Half of a housing that carries and raises a drone's leg; a mirrored half closes it at y 0. Datum: the leg's pivot; x outward, z up.
- Hub plate: at z 29. M3 screws come down at x 0, y 12 and x −79, y 11.5, and reach 7 and 4.5 mm into the housing.
- Leg: eye 16.6 mm wide over both halves, on a 6 mm pin with 30 mm grip. It swings from 15° outward to level, where leg and links pass the housing's outer wall below z 13.
- M4 screw along x at z 15. Its bearing block, 17 × 17 × 5 mm, starts at x −29. Its gear motor, 24 mm long, 12 high and 10 wide, has its face at x −42.2; the leads leave inboard. An 8 mm coupling joins motor and screw from x −41 to −30.
- Nut: 7.94 mm trunnions to y 11.7, guided and stopped between x 13.4 and −11.5. Links beside it, with 12 mm heads on the trunnions, reach y 8.1.
- Landing: 1,535 N up on the trunnion at x 13.4, 1,460 N down on the pin.
- Greased, dusty; 20 a year.

The landing load settles the material. The trunnion bears on 3 mm of groove: 1,535 / (7.94 × 3) = 64 MPa, too much for a printed nylon but fair for 6061-T6. At 20 a year it is milled from solid.

Splitting the housing on the screw's centre line lets every pocket be cut from the parting face.

- The nut's groove is 8 mm wide and 11.9 mm deep, and its ends are the stops.
- The link room is 8.4 mm deep. That leaves a 6.6 mm cheek round the pin, and the room opens downward and, below z 14, outward for the raised leg.
- Pockets for bearing block and motor have up to 0.1 mm of play and relieved corners, so square parts seat.
- The outer screw's hole is flat-bottomed and 9 mm deep. It ends 1 mm above the groove; a pointed drill would come closer.
- Beside the motor the half is thinned from 15 to 8 mm to save weight, under a full-width flange for the inner screw.

CAD program (FreeCAD, mm):

```python
"""Retract half A, lying on its parting face: y here is the brief's z, and z is the brief's y, counted from the parting face into this half."""

import math
import FreeCAD as App
import Part
from FreeCAD import Vector


def sin(angle):
    return math.sin(math.radians(angle))


def cos(angle):
    return math.cos(math.radians(angle))


FLIP = App.Rotation(Vector(1, 0, 0), 180)
LEAD_IN = 0.3


def lead_ins(shape, d, *mouths, size=LEAD_IN):
    """Chamfers the mouths of a bore; each mouth's z points into it."""
    for mouth in mouths:
        cone = Part.makeCone(d / 2 + size, d / 2, size)
        cone.Placement = mouth
        shape = shape.cut(cone)
    return shape


M3, M3_CLEAR, M3_CORE, TAP_RUNOUT = 3, 3.4, 2.5, 1.5
LEG_PIN_D = 6
PIN_GRIP = 30
HUB_Z = 391  # clearance under the frame
LEG_STANDOFF_X, LEG_STANDOFF_Y = 148, 12
LEG_X, LEG_Z, SPLAY, LEG_SWING = 148, 362, 15, 75
HOUSING_TOP = HUB_Z - LEG_Z
HOUSING_OUTLINE = [(-84, HOUSING_TOP), (-84, 6), (-40, 6), (-30, -4), (-2, -10), (9, -7), (13, 3), (22, 9), (22, HOUSING_TOP)]
HOUSING_HALF = PIN_GRIP / 2
HOUSING_BOLTS = [(-26, 1), (-71, 25)]
HOUSING_FOOT_X, HOUSING_FOOT_Y, HOUSING_TAP_L, TIE_TAP_L = -79, 11.5, 5.5, 8  # the inner screws lie between two of the hub's standoffs
TIE_HOLE_L = 9  # flat-bottomed, for a bottoming tap, so that it ends above the nut's groove
HOUSING_WAIST, HOUSING_WAIST_X, HOUSING_WAIST_Z = 8, -35, 20.5
ROOM_IN, ROOM_OUT, ROOM_Z, ROOM_Y, MOUTH_Z = -20.5, 20, 22, 8.4, 14
SCREW_Z = 15
CRANK_X = 8
CRANK_Z = -18
CRANK_DOWN, CRANK_UP = [(CRANK_X * cos(a) - CRANK_Z * sin(a), CRANK_X * sin(a) + CRANK_Z * cos(a)) for a in (SPLAY, SPLAY + LEG_SWING)]
PAST_CENTRE = 1
LINK_L = math.hypot(PAST_CENTRE, SCREW_Z - CRANK_DOWN[1])
NUT_X = CRANK_DOWN[0] + PAST_CENTRE
NUT_STROKE = NUT_X - CRANK_UP[0] + math.sqrt(LINK_L ** 2 - (SCREW_Z - CRANK_UP[1]) ** 2)
TRUNNION_D = 8
TRUNNION_PLAY = 0.06
GROOVE_Y, CHANNEL_W = 11.9, 10
BLOCK_X = -29
BLOCK_W = 17
THRUST_W = 5
GEARMOTOR_X, GEARMOTOR_L, GEARMOTOR_W, GEARMOTOR_H = -42.2, 24, 12, 10  # N20
POCKET_PLAY, POCKET_R = 0.1, 1.6  # a 3 mm cutter leaves these corners


def upright_edges(shape):
    return [e for e in shape.Edges if e.BoundBox.ZLength > 1]


def rounded_box(length, width, height, radius, corner):
    box = Part.makeBox(length, width, height, corner)
    return box.makeFillet(radius, upright_edges(box))


def housing_outline():
    points = [Vector(x, y, 0) for x, y in HOUSING_OUTLINE]
    outline = Part.Face(Part.makePolygon(points + points[:1])).extrude(Vector(0, 0, HOUSING_HALF))
    return outline.makeFillet(5, [e for e in upright_edges(outline) if e.CenterOfMass.y < HOUSING_TOP - 1])


def square_pocket(x0, x1, width, depth):
    """A pocket on the screw's line, with relieved corners for a square part."""
    pocket = Part.makeBox(x1 - x0, width, depth, Vector(x0, SCREW_Z - width / 2, 0))
    centre = Vector((x0 + x1) / 2, SCREW_Z, 0)
    reliefs = []
    for y in (1 - width / 2, width / 2 - 1):
        relief = Part.makeCylinder(POCKET_R, depth, Vector(x0 + 1, SCREW_Z + y, 0))
        reliefs += [relief, relief.rotated(centre, Vector(0, 0, 1), 180)]
    return pocket.multiFuse(reliefs).removeSplitter()


def nut_groove():
    r = TRUNNION_D / 2
    middle = NUT_X - NUT_STROKE / 2
    reach = (NUT_STROKE - TRUNNION_PLAY) / 2
    x0, x1 = middle - reach, middle + reach
    y0, y1 = SCREW_Z - r, SCREW_Z + r
    wire = Part.Wire([
        Part.LineSegment(Vector(x0, y0, 0), Vector(x1, y0, 0)).toShape(),
        Part.Arc(Vector(x1, y0, 0), Vector(x1 + r, SCREW_Z, 0), Vector(x1, y1, 0)).toShape(),
        Part.LineSegment(Vector(x1, y1, 0), Vector(x0, y1, 0)).toShape(),
        Part.Arc(Vector(x0, y1, 0), Vector(x0 - r, SCREW_Z, 0), Vector(x0, y0, 0)).toShape(),
    ])
    return Part.Face(wire).extrude(Vector(0, 0, GROOVE_Y))


def housing_pockets():
    """Each pocket in the parting face, with its depth."""
    room = rounded_box(ROOM_OUT - ROOM_IN, 50, ROOM_Y, 3.5, Vector(ROOM_IN, ROOM_Z - 50, 0))
    mouth = rounded_box(40, 40, ROOM_Y, 3.5, Vector(0, MOUTH_Z - 40, 0))
    channel = Part.makeBox(80, CHANNEL_W, CHANNEL_W / 2, Vector(ROOM_IN + 5 - 80, SCREW_Z - CHANNEL_W / 2, 0))
    block = square_pocket(BLOCK_X, BLOCK_X + THRUST_W + POCKET_PLAY / 2, BLOCK_W + POCKET_PLAY, (BLOCK_W + POCKET_PLAY) / 2)
    motor = square_pocket(GEARMOTOR_X - GEARMOTOR_L - POCKET_PLAY, GEARMOTOR_X, GEARMOTOR_W + POCKET_PLAY, GEARMOTOR_H / 2)
    return {"link room": room.fuse(mouth).removeSplitter(), "channel": channel, "motor pocket": motor,
            "bearing pocket": block, "nut groove": nut_groove()}


def housing_waist():
    return rounded_box(60, 30, HOUSING_HALF, 5, Vector(HOUSING_WAIST_X - 60, HOUSING_WAIST_Z - 30, HOUSING_WAIST))


def through_hole(d, x, y):
    return Part.makeCylinder(d / 2, HOUSING_HALF + 2, Vector(x, y, -1))


HOUSING_TAPS = [(LEG_STANDOFF_X - LEG_X, LEG_STANDOFF_Y, TIE_TAP_L, TIE_HOLE_L), (HOUSING_FOOT_X, HOUSING_FOOT_Y, HOUSING_TAP_L, HOUSING_TAP_L + TAP_RUNOUT)]

half = housing_outline()
for pocket in housing_pockets().values():
    half = half.cut(pocket).removeSplitter()
half = half.cut(housing_waist())
half = half.cut(through_hole(LEG_PIN_D, 0, 0))
half = lead_ins(half, LEG_PIN_D, App.Placement(Vector(0, 0, HOUSING_HALF), FLIP))
for x, y in HOUSING_BOLTS:
    half = half.cut(through_hole(M3_CLEAR, x, y))
for x, z, length, depth in HOUSING_TAPS:
    top, down = Vector(x, HOUSING_TOP, z), Vector(0, -1, 0)
    half = half.cut(Part.makeCylinder(M3 / 2, length, top, down))
    half = half.cut(Part.makeCylinder(M3_CORE / 2, depth, top, down))

result = half.removeSplitter()
Part.show(result)
```
